Design the bottom half of the housing of a 520 g tabletop toy robot; it carries the cell, the mechanism and the upper half. Datum: body axis, table at z = 0, front toward −y.

- Upper half: rim at z = 45.7, outer radius 53.6, recess 52 in radius and 2 deep. Its screw bosses end at (±21, ±34, 90); 2.6 x 8 screws come from below.
- Frame: underside at z = 26.5, same screws at (±29, −22) and (±38.5, 18). Its deck, 100.6 across, fills z = 38 to 40, with 11.7 holes at (±21, ±34).
- Cell: 18.6 x 68 along y, axis at z = 14. Straps take 2.2 screws at (±14.2, −17) and (±14.2, 21), z = 14.
- Charging board: underside at z = 18, 2.2 screws at (±7.4, 39.6). USB-C mouth at (0, 50.2, 21.3); lamps at x = 10 and 13, z = 20.1.
- Arms: sweep 42° to 104° from the front, both sides, down to z = 40.5. The upper half is open for them from 32° to 120°.
- Pad: 1 mm, underneath.

It will be dropped. We need 100,000 a year.

The shell is one ABS injection moulding with a 2.8 mm wall, tough enough for a toy that falls and cheap at this volume.

The upper half's bosses end 90 mm up, so four hollow columns rise to them and let ordinary 8 mm screws do the job. Bore and outside taper alike at 0.6°, which keeps the column wall at 1.5 mm over its whole height. The bore is 7 mm at the top and 8.8 mm at the mouth. Each column stands in a stubby foot 24.5 mm across, so the screws and the stance share four places.

Frame, strap and board bosses are cored and stand on the floor. Ribs cut to the cell's radius cradle it.

A 1.1 mm lip enters the upper half's recess, and the rim stops 0.4 mm short of it to leave an even seam. The slot edges lie at z = 40, 0.5 mm under the arms. One slide forms the plug recess, the socket opening and the lamp holes.

The model, in FreeCAD:

```python
"""Lower shell."""

import FreeCAD as App
import Part
from FreeCAD import Vector
from math import cos, degrees, radians, sin, tan


def both(*places):
    """Each place on the right, and its twin on the left."""
    return [(side * x, y) for x, y in places for side in (1, -1)]


DRAFT = 1
CORE_DRAFT = 0.6
PIN_DRAFT = 0.55
RIB = 1.4
PLATE = 2
SMALL_PILOT = 1.75
SMALL_BOSS = 4.8
LARGE_PILOT = 2.1
LARGE_CLEAR = 3
LARGE_BOSS = 5.6
HEIGHT = 122
WALL = 2.8
SEAM_Z, REVEAL = 45.5, 0.4
FLANK = 1.5
DOME_ARCS = [(170, 9.3), (27.7, 57.4), (50.5, 21.8)]  # radius and sweep, from the crown down to the flank
BOTTOM_Z, BOWL_ROUND = 1, 22
LIP_T, LIP_H = 1.1, 2
FEET = both((21, -34), (21, 34))
FOOT_D, FOOT_ROUND, FOOT_BLEND = 24.5, 3.5, 2
SCREW_WELL_D, SCREW_WELL_WALL, SCREW_WELL_TOP = 7, 1.5, 90
SLOT_LOW = 40
SLOT_FRONT, SLOT_BACK = 32, 120  # degrees from the face
SLOT_CORNER, SLOT_BEVEL, SLOT_LEAN = 1.5, 1.2, 3
FRAME_Z = 26.5
FRAME_SCREWS = both((29, -22), (38.5, 18))
CELL_D, CELL_L, CELL_Z = 18.6, 68, 14
STRAPS_Y = (-17, 21)
STRAP_SCREW_X = 14.2
BOARD_T = 1.6
PORT_BOARD_Z = 18
PORT_SCREWS = both((7.4, 39.6))
PORT_W, PORT_H, PORT_AXIS, PORT_MOUTH_Y = 9.5, 3.8, 1.7, 50.2  # USB Type-C receptacle
PORT_RECESS_W, PORT_RECESS_H = 14, 7.5  # USB Type-C plug body, 12.35 x 6.5
LAMPS_X, LAMP_HOLE = (10, 13), 1.5  # full and charging
STRAP_SCREWS = both(*[(STRAP_SCREW_X, y) for y in STRAPS_Y])
ORIGIN, X_AXIS, Y_AXIS, Z_AXIS = Vector(0, 0, 0), Vector(1, 0, 0), Vector(0, 1, 0), Vector(0, 0, 1)


def dome_arcs(inset=0):
    """Start, middle and end of each arc of the dome, that far under the skin."""
    r, z, turned, arcs = 0, HEIGHT - inset, 0, []
    for radius, sweep in DOME_ARCS:
        radius -= inset
        centre = (r - radius * sin(radians(turned)), z - radius * cos(radians(turned)))
        arcs.append([(centre[0] + radius * sin(radians(turned + part * sweep)), centre[1] + radius * cos(radians(turned + part * sweep))) for part in (0, 0.5, 1)])
        (r, z), turned = arcs[-1][-1], turned + sweep
    return arcs


BODY_R = dome_arcs()[-1][-1][0] + (dome_arcs()[-1][-1][1] - SEAM_Z) * tan(radians(FLANK))


def post(places, d, root, tip, draft=CORE_DRAFT):
    """Round bosses, or cored holes, d across at the tip and drafted toward the root."""
    wide = d + 2 * abs(tip - root) * tan(radians(draft))
    low_d, high_d = (wide, d) if tip > root else (d, wide)
    return [Part.makeCone(low_d / 2, high_d / 2, abs(tip - root), Vector(x, y, min(root, tip))) for x, y in places]


def pin_holes(places, d, z0, z1):
    return [Part.makeCylinder(d / 2, abs(z1 - z0), Vector(x, y, min(z0, z1))) for x, y in places]


def bores(places, d, mouth, end):
    """Holes over tapered core pins: d across at the mouth, a little less at their end."""
    return post(places, d - 2 * abs(end - mouth) * tan(radians(PIN_DRAFT)), mouth, end, PIN_DRAFT)


def bar(a, b, width, z, inset=0):
    """A rectangle from a to b at height z, drawn in by the inset on every side."""
    a, b = Vector(a[0], a[1], z), Vector(b[0], b[1], z)
    along = (b - a).normalize()
    across = Vector(-along.y, along.x, 0) * (width / 2 - inset)
    a, b = a + along * inset, b - along * inset
    return Part.makePolygon([a - across, b - across, b + across, a + across, a - across])


def rib(a, b, root, tip, t=RIB):
    """A rib from a to b, t thick at the tip and drafted on every side."""
    slope = abs(tip - root) * tan(radians(CORE_DRAFT))
    width = t + 2 * slope
    return Part.makeLoft([bar(a, b, width, root), bar(a, b, width, tip, slope)], True, True)


def rounded(points, radius):
    """A closed outline through the points, with the first corner rounded."""
    corner = points[0]
    ahead = (points[1] - corner).normalize()
    back = (points[-1] - corner).normalize()
    half = ahead.getAngle(back) / 2
    start = corner + back * (radius / tan(half))
    middle = corner + (ahead + back).normalize() * (radius / sin(half) - radius)
    end = corner + ahead * (radius / tan(half))
    return Part.Wire([Part.Arc(start, middle, end).toShape()] + Part.makePolygon([end] + points[1:] + [start]).Edges)


def turned(*profile):
    """A body of revolution about z, from (radius, z) corners."""
    points = [Vector(r, 0, z) for r, z in profile]
    return Part.Face(Part.makePolygon(points + points[:1])).revolve(ORIGIN, Z_AXIS, 360)


def bowl(inset=0, high=SEAM_Z - REVEAL / 2):
    """The lower half of the capsule with its four feet, that far under the skin."""
    low = BOTTOM_Z + inset
    flank = lambda z: Vector(BODY_R - inset - (SEAM_Z - z) * tan(radians(FLANK)), 0, z)
    foot = post([(0, 0)], FOOT_D - 2 * inset, BOTTOM_Z + BOWL_ROUND, low, DRAFT)[0]
    foot = foot.makeFillet(FOOT_ROUND - inset, [min(foot.Edges, key=lambda e: e.CenterOfMass.z)])
    profile = rounded([flank(low), flank(high), Vector(0, 0, high), Vector(0, 0, low)], BOWL_ROUND - inset)
    body = Part.Face(profile).revolve(ORIGIN, Z_AXIS, 360)
    body = body.fuse([foot.translated(Vector(x, y, 0)) for x, y in FEET]).removeSplitter()
    if not inset:
        # the feet meet the round of the bowl in the only free curves
        body = body.makeFillet(FOOT_BLEND, [e for e in body.Edges if type(e.Curve) is Part.BSplineCurve])
    return body


def arm_slots(edge):
    """What the two arm slots take from the shell whose slot edge is at that height; the mouth is bevelled."""
    way = 1 if edge > SEAM_Z else -1
    skin = BODY_R - abs(edge - SEAM_Z) * tan(radians(FLANK))
    steps = [(skin - 2.5 * WALL, 0), (skin - SLOT_BEVEL, 0), (skin + 0.6, SLOT_BEVEL + 0.6), (2 * BODY_R, SLOT_BEVEL + 0.6)]
    past, end_w = SEAM_Z - way * (LIP_H + 1), 2 * SLOT_CORNER
    end_angle = degrees(end_w / BODY_R)
    sections = []
    for r, grow in steps:
        lean = lambda z: end_w + grow - way * (z - SEAM_Z) * tan(radians(SLOT_LEAN))
        top = edge + way * grow
        corners = [(lean(top), top), (lean(past), past), (0, past), (0, top)]
        sections.append(rounded([Vector(x, -r, z) for x, z in corners], SLOT_CORNER + grow))
    end = Part.makeLoft(sections, True, True)
    profile = [(steps[-1][0], past), (steps[0][0], past)] + [(r, edge + way * grow) for r, grow in steps]
    points = [Vector(0, -r, z) for r, z in profile]
    slot = Part.Face(Part.makePolygon(points + points[:1])).revolve(ORIGIN, Z_AXIS, SLOT_BACK - SLOT_FRONT - 2 * end_angle)
    slot = slot.rotated(ORIGIN, Z_AXIS, SLOT_FRONT + end_angle)
    slot = slot.fuse([
        end.mirror(ORIGIN, X_AXIS).rotated(ORIGIN, Z_AXIS, SLOT_FRONT + end_angle),
        end.rotated(ORIGIN, Z_AXIS, SLOT_BACK - end_angle),
    ]).removeSplitter()
    return [slot, slot.mirror(ORIGIN, X_AXIS)]


def port_opening():
    """Recess for the plug's body, opening for the socket and two holes for the charge lamps, low at the back."""
    z = PORT_BOARD_Z + BOARD_T + PORT_AXIS
    inner_y = PORT_MOUTH_Y - WALL
    recess = Part.makeBox(PORT_RECESS_W, BODY_R, PORT_RECESS_H, Vector(-PORT_RECESS_W / 2, PORT_MOUTH_Y, z - PORT_RECESS_H / 2))
    recess = recess.makeFillet(2.5, [e for e in recess.Edges if e.BoundBox.YLength > 1])
    x, r = (PORT_W - PORT_H) / 2, PORT_H / 2
    a, b = Vector(-x, inner_y, z + r), Vector(x, inner_y, z + r)
    c, d = Vector(x, inner_y, z - r), Vector(-x, inner_y, z - r)
    outline = Part.Wire([
        Part.LineSegment(a, b).toShape(),
        Part.Arc(b, Vector(x + r, inner_y, z), c).toShape(),
        Part.LineSegment(c, d).toShape(),
        Part.Arc(d, Vector(-x - r, inner_y, z), a).toShape(),
    ])
    socket = Part.Face(outline).extrude(Vector(0, WALL, 0))
    lamps = [Part.makeCylinder(LAMP_HOLE / 2, BODY_R, Vector(lamp_x, inner_y, z - (PORT_AXIS - 0.5)), Y_AXIS) for lamp_x in LAMPS_X]
    return recess.fuse([socket] + lamps)


rim, floor = SEAM_Z - REVEAL / 2, BOTTOM_Z + WALL / 2

# screw wells, bosses and the cell's cradle stand in the bowl
supports = post(FEET, SCREW_WELL_D + 2 * SCREW_WELL_WALL, floor, SCREW_WELL_TOP)
for x, y in FEET:
    supports.append(rib((x, y), (1.4 * x, 1.4 * y), floor, SLOT_LOW - 2 * PLATE, 1))
supports += post(FRAME_SCREWS, LARGE_BOSS, floor, FRAME_Z)
for x, y in FRAME_SCREWS:
    supports.append(rib((x, y), (1.5 * x, 1.5 * y), floor, FRAME_Z - 2, 1))
supports += post(STRAP_SCREWS, SMALL_BOSS, floor, CELL_Z)
supports += post(PORT_SCREWS, SMALL_BOSS, floor, PORT_BOARD_Z)
for y in STRAPS_Y:
    supports.append(rib((-STRAP_SCREW_X, y), (STRAP_SCREW_X, y), floor, CELL_Z - 3))
cell = Part.makeCylinder(CELL_D / 2, CELL_L, Vector(0, -CELL_L / 2, CELL_Z), Y_AXIS)
inside = supports[0].fuse(supports[1:]).cut(cell)

ribs = []
for y in (-CELL_L / 2 - 1.1, CELL_L / 2 + 1.1):
    ribs.append(rib((-6, y), (6, y), floor, CELL_Z - 2))
    for x in (-3, 3):
        ribs.append(rib((x, y), (x, 1.4 * y), floor, CELL_Z - 2.5, 1.2))
ribs.append(rib((-PORT_RECESS_W / 2 - 1.5, PORT_MOUTH_Y + 1), (PORT_RECESS_W / 2 + 1.5, PORT_MOUTH_Y + 1), floor, FRAME_Z, 3.8))
inside = inside.fuse(ribs).removeSplitter().common(bowl(WALL / 2, SCREW_WELL_TOP + 1))

lip = BODY_R - WALL + LIP_T
lip_ring = turned((lip - LIP_T, rim - 1), (lip + 0.05, rim - 1), (lip - 0.05, rim + LIP_H), (lip - LIP_T + 0.05, rim + LIP_H))
shell = bowl().cut(bowl(WALL, rim + 1)).fuse([inside, lip_ring]).removeSplitter()
shell = shell.cut(arm_slots(SLOT_LOW))
shell = shell.cut(port_opening())
shell = shell.cut(post(FEET, SCREW_WELL_D, BOTTOM_Z, SCREW_WELL_TOP - PLATE))
shell = shell.cut(pin_holes(FEET, LARGE_CLEAR, SCREW_WELL_TOP - PLATE, SCREW_WELL_TOP))
shell = shell.cut(
    bores(FRAME_SCREWS[:2], LARGE_PILOT, FRAME_Z, FRAME_Z - 21.5)
    + bores(FRAME_SCREWS[2:], LARGE_PILOT, FRAME_Z, FRAME_Z - 19)
    + bores(STRAP_SCREWS, SMALL_PILOT, CELL_Z, CELL_Z - 10)
    + bores(PORT_SCREWS, SMALL_PILOT, PORT_BOARD_Z, PORT_BOARD_Z - 10)
)

result = shell
Part.show(result)
```
